- Sliding plate in a sack gripper. It hangs from two level rods and carries the lift for the suction head.
- Datum: the lift's axis and the deck's top face; y runs along the rods.
- On top: four ball carriages, 54 × 96 mm, at x ±82, y 122 and −24, with M6 threads on 40 × 70.
- On top: an air cylinder on the axis, with a 40 mm collar and M8 threads on a 46.5 square; its rod passes down.
- At x 0, y ±53: 32 mm ball bushes from below, with M5 screws on 36 × 24, into housings on top.
- On top: two drive lugs at x ±161, y −102.5, each 38 × 19 mm, with M8 threads 20 apart.
- A screwdriver must pass from below at x ±40, y 162.
- Load: 600 N sideways, 450 mm below the deck.
- 1,000 a year.

Everything that has to run parallel meets in this plate: two lift bushes and the cylinder between them. So it is milled from 6061 plate, with the outline and all holes cut in one set-up, and their spacing does not depend on re-clamping.

The outline follows the neighbours. The body is 222 mm wide under the carriages and 295 mm long. At one end it widens to 366 mm in two ears for the drive lugs, then tapers back to save weight. At the other end a notch 110 mm wide and 30 deep lets the screwdriver through.

The sideways load makes 600 × 0.45 = 270 N m, which the carriages on both sides share. The plate's weakest section runs through the bores, with about 160 mm of metal left. At 15.9 mm thick it sees 135,000 / 6,760 = 20 MPa, against a yield of 240 MPa for 6061-T6, so it is strong enough. Stiffness needs its own sum: over the 164 mm between the rods, the plate's middle tilts by 270,000 × 164 / (12 × 69,000 × 53,700) = 0.001 rad, or 0.45 mm at the load. The two bushes on each lift rod share a housing and tilt together, so this doesn't make them bind.

Edges are broken by 0.5 mm and the deck is anodised.

The part in FreeCAD (millimetres):

```python
"""Deck."""

import math
import FreeCAD as App
import Part
from FreeCAD import Vector

CLEARANCE = {3: 3.2, 4: 4.5, 5: 5.5, 6: 6.6, 8: 9, 10: 11, 12: 13.5, 16: 17.5, 20: 22, 24: 26}
LEAD_IN = 0.8
EDGE_BREAK = 0.5  # on the cut edges of plates that are too large to tumble
PLATE_T = 15.875
SHIFT_RODS = 82
LIFT_RODS = 53
DECK = (222, -125, 170)
CARRIAGE, CARRIAGE_HOLES, CARRIAGE_AT = (54, 96, 42), (40, 70), (122, -24)  # housed ball bush 20, long, two on each rod
BALL_BUSH = (32, 80)
BUSH_HOLES = (36, 24)
AIR_HOLES = 46.5
AIR_COLLAR = 40
AIR_SHOULDER = 37
SHIFT_AT = (161, -56, -395)  # front face of the air cylinder that drives a lug; its z is not from the deck, and is not used here
LUG = (38.1, 19.05, 70)
HERE = Vector(0, 0, -PLATE_T)  # middle of the underside, where all holes start


def corners(place, dx, dy):
    return [place + Vector(i * dx / 2, j * dy / 2, 0) for i, j in ((1, 1), (-1, 1), (-1, -1), (1, -1))]


def pair(place, dx, dy):
    return [place + Vector(s * dx / 2, s * dy / 2, 0) for s in (1, -1)]


LUG_Y = SHIFT_AT[1] - AIR_SHOULDER - LUG[1] / 2
LUGS = pair(HERE + Vector(0, LUG_Y, 0), 2 * SHIFT_AT[0], 0)  # on the deck
CARRIAGES = [place for y in CARRIAGE_AT for place in pair(HERE + Vector(0, y, 0), 2 * SHIFT_RODS, 0)]
LIFT_BUSHES = pair(HERE, 0, 2 * LIFT_RODS)


def drill(places, d):
    """Through holes, up from the underside."""
    return [Part.makeCylinder(d / 2, PLATE_T + 0.5, place) for place in places]


def seat(place, d):
    """A through bore with a lead-in at the underside."""
    lead_in = Part.makeCone(d / 2 + LEAD_IN, d / 2, LEAD_IN, place)
    return lead_in.fuse(Part.makeCylinder(d / 2, PLATE_T, place + Vector(0, 0, LEAD_IN)))


def outline(points, z):
    """A closed wire through (x, y, t): t rounds the corner from that far along both sides, by an arc."""
    spots = [Vector(x, y, z) for x, y, t in points]
    arcs = []
    for k, (spot, p) in enumerate(zip(spots, points)):
        t = p[2]
        back = (spots[k - 1] - spot).normalize()
        on = (spots[(k + 1) % len(spots)] - spot).normalize()
        half_angle = back.getAngle(on) / 2
        inward = (back + on).normalize()
        middle = spot + inward * (t / math.cos(half_angle) - t * math.tan(half_angle))
        arcs.append((spot + back * t, middle, spot + on * t))
    edges = []
    for k, (a, middle, b) in enumerate(arcs):
        edges.append(Part.LineSegment(arcs[k - 1][2], a).toShape())
        edges.append(Part.Arc(a, middle, b).toShape())
    return Part.Wire(edges)


def cylinder_mount(face):
    """ISO 15552 collar and screw holes, from a face."""
    return [seat(face, AIR_COLLAR)] + drill(corners(face, AIR_HOLES, AIR_HOLES), CLEARANCE[8])


CARRIAGE_SCREWS = [p for c in CARRIAGES for p in corners(c, *CARRIAGE_HOLES)]
BUSH_SCREWS = [p for b in LIFT_BUSHES for p in corners(b, *BUSH_HOLES)]
LUG_SCREWS = [p for lug in LUGS for p in pair(lug, 20, 0)]


def deck_rim():
    """The gap between the far carriages lets a screwdriver up to the screws above the deck that hold the gripper."""
    x, (near, far), ear, gap = DECK[0] / 2, DECK[1:], SHIFT_AT[0] + LUG[0] / 2 + 3, SHIFT_RODS - CARRIAGE[0] / 2
    half = [(ear, near, 8), (ear, LUG_Y + 20, 8), (x, LUG_Y + 90, 12), (x, far, 8), (gap, far, 2), (gap, far - 30, 14)]
    return outline(half + [(-a, b, t) for a, b, t in half[::-1]], -PLATE_T)


deck = Part.Face(deck_rim()).extrude(Vector(0, 0, PLATE_T))
deck = deck.makeChamfer(EDGE_BREAK, [e for e in deck.Edges if e.BoundBox.ZLength < 0.01])

holes = cylinder_mount(HERE)
holes += [seat(b, BALL_BUSH[0]) for b in LIFT_BUSHES]
holes += drill(BUSH_SCREWS, CLEARANCE[5])
holes += drill(CARRIAGE_SCREWS, CLEARANCE[6])
holes += drill(LUG_SCREWS, CLEARANCE[8])

result = deck.cut(holes)
Part.show(result)
```
